Chains link the rollers of a conveyor along one side. Shut them off from below and from the roller side, so that no hand or carton flap gets in.

Datum: first roller's axis for x, leg tops for z, far rail's inner face for y, inward. Sixteen rollers, pitch 104.775, have axes at z = 60. Their Ø50 bodies end at y = 82; a Ø26 tube runs on towards the rail. Chains run at y = 30 and 55, down to z = 37.5. A guard closes the top at z = 87. From x = 1,381.6 a motor bracket reaches up to z = 10, and the drive chain rises there. End plates limit the length to x = -30.4 and 1,596.6. Rollers must lift out upward; with the far rail off, each is first drawn 7.5 mm towards y = 0, out of its seat in the near rail. The pan is welded to two legs at x = 42 and 1,314. 300 a year.

Two sides need closing, so one fold does it: 2 mm S235 sheet, laser-cut and bent to an L, with a floor 73.5 mm wide and an upright 86 mm high. The upright stands at y = 74, between the roller bodies and the nearer chain. It ends 1 mm under the guard.

Each roller passes through a slot 30 mm wide with a round bottom, which leaves 2 mm round the Ø26 tube. The slots are open at the top, so a roller lifts out once it is drawn 7.5 mm from its seat. Its body then ends at y = 74.5, only 0.5 mm from the upright, and a fold 1° too open would bring the upright's top 1.5 mm nearer. The drawing must therefore ask for a fold of 88 to 90°, which leans the upright only towards the chains, by 3 mm at most.

From x = 1,381 I cut away the floor and the lowest 11 mm of the upright. That lets the drive chain through and clears the motor bracket by 1 mm. The floor lies flat on the leg tops for welding, and its upper face is 35.5 mm below the chains.

The part in FreeCAD (millimetres):

```python
"""Chain pan. Closes the chains off from below and from the rollers' side; a roller lifts out of its slot.

Drawn where it stands in the workstation: the first roller's axis is at x = 888.375, the leg tops are at z = 490,
and the far rail's inner face is at y = 250, with y running outward, against the brief's.
"""

import math

import FreeCAD as App
import Part
from FreeCAD import Vector

SHEET = 2
CONV_REAR = 855
CONV_FRONT = 2490
CONV_W = 500
RAIL_LOW = 490
CHAIN_PITCH = 9.525
ROLLER_LINKS = 11
ROLLERS = 16
ROLLER_Z = 550
LAST_ROLLER = 2460
GUARD_T = 3
GUARD_Z = 577
DRIVE_REAR = 2270
DRIVE_TOP = 500
PAN_Y = 176
PAN_SLOT = 30
ROLLER_PITCH = ROLLER_LINKS * CHAIN_PITCH
ROLLER_X = [LAST_ROLLER - ROLLER_PITCH * k for k in range(ROLLERS)][::-1]


def angle_section(x, y, z, w, h, t, r):
    """The section of a bent sheet, square to x: its outer corner is at y, z, and r is the inside radius."""
    cy, cz = y + t + r, z + t + r  # the bend's centre

    def bend(radius):
        d = radius * math.sqrt(0.5)
        return Part.Arc(Vector(x, cy - radius, cz), Vector(x, cy - d, cz - d), Vector(x, cy, cz - radius)).toShape()

    return Part.Face(Part.Wire([
        Part.makeLine(Vector(x, y, z + h), Vector(x, y, cz)),
        bend(r + t),
        Part.makeLine(Vector(x, cy, z), Vector(x, y + w, z)),
        Part.makeLine(Vector(x, y + w, z), Vector(x, y + w, z + t)),
        Part.makeLine(Vector(x, y + w, z + t), Vector(x, cy, z + t)),
        bend(r),
        Part.makeLine(Vector(x, y + t, cz), Vector(x, y + t, z + h)),
        Part.makeLine(Vector(x, y + t, z + h), Vector(x, y, z + h)),
    ]))


def roller_slot(x):
    """The cutter for one roller's slot: round at the roller's axis and open at the top."""
    r = PAN_SLOT / 2
    top = ROLLER_Z + 2 * PAN_SLOT
    left, right = Vector(x - r, 0, ROLLER_Z), Vector(x + r, 0, ROLLER_Z)
    sides = Part.makePolygon([right, Vector(x + r, 0, top), Vector(x - r, 0, top), left])
    end = Part.Arc(left, Vector(x, 0, ROLLER_Z - r), right).toShape()
    return Part.Face(Part.Wire(sides.Edges + [end])).extrude(Vector(0, CONV_W, 0))


MOTOR_PLATE_T = 5
PAN_W, PAN_H = CONV_W / 2 - 0.5 - PAN_Y, GUARD_Z - 1 - RAIL_LOW

rear, front = CONV_REAR + GUARD_T, CONV_FRONT - MOTOR_PLATE_T - 1
pan = angle_section(rear, PAN_Y, RAIL_LOW, PAN_W, PAN_H, SHEET, SHEET).extrude(Vector(front - rear, 0, 0))
for x in ROLLER_X:
    pan = pan.cut(roller_slot(x))
# the drive chain rises here
pan = pan.cut(Part.makeBox(front, CONV_W, PAN_H, Vector(DRIVE_REAR - 1, 0, DRIVE_TOP + 1 - PAN_H)))

result = pan.removeSplitter()
Part.show(result)
```
